- Cover for the forearm side of a robot's upper arm, a hollow casting with a joint at each end.
- Coordinates in mm: z = 0 at the shoulder axis, z = 350 at the elbow axis; y along both axes, with the forearm on the low-y side.
- Arm outline: radius 92.5 round each axis, with hollow flanks to x ±80 at mid length.
- Casting edge at y 115.2. The opening runs from the shoulder end to z 278, where it meets the elbow joint's barrel, radius 91.4 to 91.8.
- Seven M4 tapped posts, faces at y 114: x 0 at z -83; ±83 at z 8; ±71 at z 134; ±74 at z 262.
- Inside: a cable bundle reaches y 107.5 near the shoulder; a motor shaft ends at y 104.5, z 226; the heads of the motor plate's four M5 screws reach y 104.5, at x ±52, z 206 and 246.
- Outside: the folded forearm passes with its fittings at up to y 83.
- Dry factory air; annual need 400.

This cover lies in the gap that lets the forearm fold, so it has to be shallow. The outer face is at y 97, 14 mm from the passing fittings. The 2.5 mm wall leaves 5 mm to the motor shaft and to the heads of the motor plate's screws, and 8 mm to the cables.

It is a moulding in PC-ABS V0, 17 mm deep, that follows the arm's waisted outline with a 20 mm edge radius. A flat plate would leave the shaft too little room, since the casting's edge is at 115.

The elbow end is hollowed round the barrel with about 1.2 mm of gap, and leans 2 to 3% so that the part lifts off freely.

Seven pockets sink the M4 heads below the face, where the forearm cannot catch them. They open to the rim, since the posts stand within 10 mm or so of it.

The part in OpenSCAD (millimetres):

```openscad
// Arm inner cover.

$fn = 96;

UPPER_ARM = 350;
COVER_WALL = 2.5;
DRAFT = 1.2; // unmachined faces lean from the parting
LEAN = tan(DRAFT);
COVER_CLEAR = 4.8;
ARM_R = 92.5;
ARM_WAIST = 80;
ARM_Y = 97;
ARM_MID = 150;
ARM_CORNER = 20;
ARM_SEAM = 114;
ARM_COVER_END = 73;
POCKET_D = 12;
POCKET_DEEP = 110;
BOSS_WALL = 1.8;
SHUT = 0.03;
ARM_INNER_SPOTS = [[0, -83, 270], [83, 8, 0], [71, 134, 0], [74, 262, 0]]; // x, z, direction of the opening
eps = 0.01;

half = UPPER_ARM / 2;
flank = (pow(ARM_WAIST, 2) + pow(half, 2) - pow(ARM_R, 2)) / (2 * (ARM_R - ARM_WAIST));
tilt = atan2(half, ARM_WAIST + flank); // where the circle meets the flanks

function arc(x, y, r, from, to, steps) =
    [for (k = [0:steps]) let (t = from + (to - from) * k / steps) [x + r * cos(t), y + r * sin(t)]];

function tail(list) = [for (k = [1:len(list) - 1]) list[k]];

// The upper arm's outline: a circle and hollow flanks, symmetric about x = 0.
function bone(inset) = concat(
    arc(-ARM_WAIST - flank, half, flank + inset, tilt, -tilt, 20),
    tail(arc(0, 0, ARM_R - inset, 180 - tilt, 360 + tilt, 64)),
    tail(arc(ARM_WAIST + flank, half, flank + inset, 180 + tilt, 180 - tilt, 20)));

// The drafted wall and its rounded corner, as pairs of inset and y.
function wall(inset) =
    let (
        fall = (ARM_MID - ARM_Y) * LEAN,
        crown = ARM_Y + inset,
        corner = ARM_CORNER - inset,
        slope = fall / (ARM_MID - crown),
        lean = atan(slope),
        y = crown + corner,
        x = inset + slope * (ARM_MID - y) + corner / cos(lean)
    )
    concat([[inset, ARM_MID]],
        [for (k = [0:16]) let (t = lean + (90 - lean) * k / 16) [x - corner * cos(t), y - corner * sin(t)]]);

// Triangles that span an outline of n points from flank to flank.
function cap(n) =
    let (m = (n - 1) / 2)
    concat(
        [for (i = [0:m - 1]) [i, i + 1, n - 1 - i]],
        [for (i = [0:m - 2]) [i + 1, n - 2 - i, n - 1 - i]]);

// Modules below stand on the seam, with z toward the crown.

module arm_skin(inset = 0) {
    levels = wall(inset);
    n = len(bone(0));
    top = len(levels) - 1;
    polyhedron(
        points = [for (l = levels) for (p = bone(l[0])) [p[0], p[1], ARM_SEAM - l[1]]],
        faces = concat(
            cap(n),
            [for (f = cap(n)) [top * n + f[2], top * n + f[1], top * n + f[0]]],
            [for (k = [0:top - 1]) for (i = [0:n - 1]) [k * n + i, (k + 1) * n + i, (k + 1) * n + (i + 1) % n]],
            [for (k = [0:top - 1]) for (i = [0:n - 1]) [k * n + i, (k + 1) * n + (i + 1) % n, k * n + (i + 1) % n]]),
        convexity = 4);
}

// What the inner cover takes from the upper arm.
module arm_region() {
    end = UPPER_ARM - ARM_COVER_END;
    difference() {
        translate([-150, 0, 0])
            rotate([90, 0, 90])
                linear_extrude(300)
                    polygon([[end, 0], [UPPER_ARM - 520, 0], [UPPER_ARM - 520, 80], [end + 80 * SHUT, 80]]);
        translate([0, UPPER_ARM, -5])
            cylinder(r1 = ARM_R + 0.6, r2 = ARM_R - 1.4, h = 95, $fn = 192);
    }
}

// Places children at the screws and at their mirror images.
module at_spots() {
    for (p = ARM_INNER_SPOTS)
        for (s = p[0] == 0 ? [1] : [1, -1])
            translate([s * p[0], p[1], 0])
                rotate([0, 0, s > 0 ? p[2] : 180 - p[2]])
                    children();
}

// A drafted pocket from height z0 upward, open toward x.
module pocket(d, z0) {
    hull()
        for (x = [0, 40])
            translate([x, 0, z0])
                cylinder(d1 = d, d2 = d + 2 * POCKET_DEEP * LEAN, h = POCKET_DEEP);
}

module cover_outside() {
    difference() {
        arm_skin();
        at_spots() {
            pocket(POCKET_D, COVER_WALL);
            translate([0, 0, -eps])
                cylinder(d = COVER_CLEAR, h = COVER_WALL + 1 + eps);
        }
    }
}

module cover_inside() {
    difference() {
        arm_skin(COVER_WALL);
        at_spots()
            pocket(POCKET_D + 2 * BOSS_WALL - 2 * eps * LEAN, -eps);
    }
}

module arm_inner_cover() {
    translate([0, ARM_SEAM, 0])
        rotate([90, 0, 0])
            intersection() {
                difference() {
                    cover_outside();
                    cover_inside();
                }
                arm_region();
            }
}

arm_inner_cover();
```
